A robot's elbow is open at the rear, where its roll drive is put in. This part closes the opening against cardboard dust and fingers, and comes off for service.

Measured from the elbow's flat rear face and the opening's axis:
- the face is 88 mm across and the opening 71 mm;
- three M3 threads, 7 mm deep, are equally spaced on a 79 mm circle;
- a 7 mm cable bundle arches out of the opening, up to 9.5 mm beyond the face at about 14 mm from the axis, and must not be rubbed; on its way out, 3 mm inside the face, its outer side is 32.8 mm from the axis;
- the only load is a hand's push;
- it is seen, and is painted like the arm;
- 200 are needed a year.

The cables decide the height. A shallow dome 15 mm high with a 2.2 mm crown leaves about 12 mm inside where the bundle stands 9.5 mm out, so some 2.5 mm remain free.

For 200 small domes a year a mould is hard to repay, so the cover is printed in PA12 powder and painted. It needs no draft.

The rim matches the 88 mm face. A lip 1.5 mm long and 1.2 mm thick enters the 71 mm opening with 0.4 mm to spare all round; it centres the cover and makes dust turn a corner. The cables keep it this small: a lip 3 mm long and 1.8 mm thick has its inner side 33.3 mm from the axis where the bundle reaches 32.8 mm, so only 0.5 mm is free, and a loose bundle can rub on its edge. The short lip's inner side is 33.9 mm from the axis, and at its end the bundle has already bent in to about 32.3 mm, which leaves about 1.6 mm. Its inner edge is rounded by 0.5 mm, in case a loose bundle still touches it. Outside the lip the rim is solid, which gives the three screws firm ground. Their heads sit in 6.2 mm counterbores with 2.5 mm of nylon beneath.

The part in CadQuery (millimetres):

```python
"""Elbow cover. Its rim lies on z = 0 and its crown looks up."""

import cadquery as cq

CONE_REAR_R = 44
ELBOW_CAP = 15
CLEAR = {2: 2.4, 2.5: 2.9, 3: 3.4, 4: 4.5, 5: 5.5}
UNIT_14_FLANGE = (70, 7)  # diameter, thickness
COVER_WALL = 2.2
LIP = (1.2, 1.5)  # thickness, length: small, to stay clear of the cables
LIP_EDGE = 0.5  # the rounding of its inner edge, on the cables' side
LIP_GAP = 0.4
J4_ROOM = UNIT_14_FLANGE[0] + 1
CAP_THREADS = (79, 3)  # circle, number


def cap(wall):
    r, height = CONE_REAR_R - wall, ELBOW_CAP - wall
    return (
        cq.Workplane("XZ")
        .ellipseArc(r, height, 0, 90, startAtCurrent=False)
        .lineTo(0, 0)
        .close()
        .revolve(360, (0, 0), (0, 1))
    )


lip = J4_ROOM - 2 * LIP_GAP
hollow = (
    cap(COVER_WALL)
    .intersect(cq.Workplane("XY").circle(lip / 2 - LIP[0]).extrude(ELBOW_CAP))
    .union(cq.Workplane("XY").circle(lip / 2 - LIP[0]).extrude(-LIP[1]))
)
cover = (
    cap(0)
    .union(cq.Workplane("XY").circle(lip / 2).extrude(-LIP[1]))
    .cut(hollow)
    .faces("<Z")
    .edges(cq.selectors.RadiusNthSelector(0))
    .fillet(LIP_EDGE)
)
cover = (
    cover.copyWorkplane(cq.Workplane("XY", origin=(0, 0, ELBOW_CAP)))
    .polarArray(CAP_THREADS[0] / 2, 30, 360, CAP_THREADS[1])
    .cboreHole(CLEAR[3], 6.2, ELBOW_CAP - 2.5)
)

result = cover
```
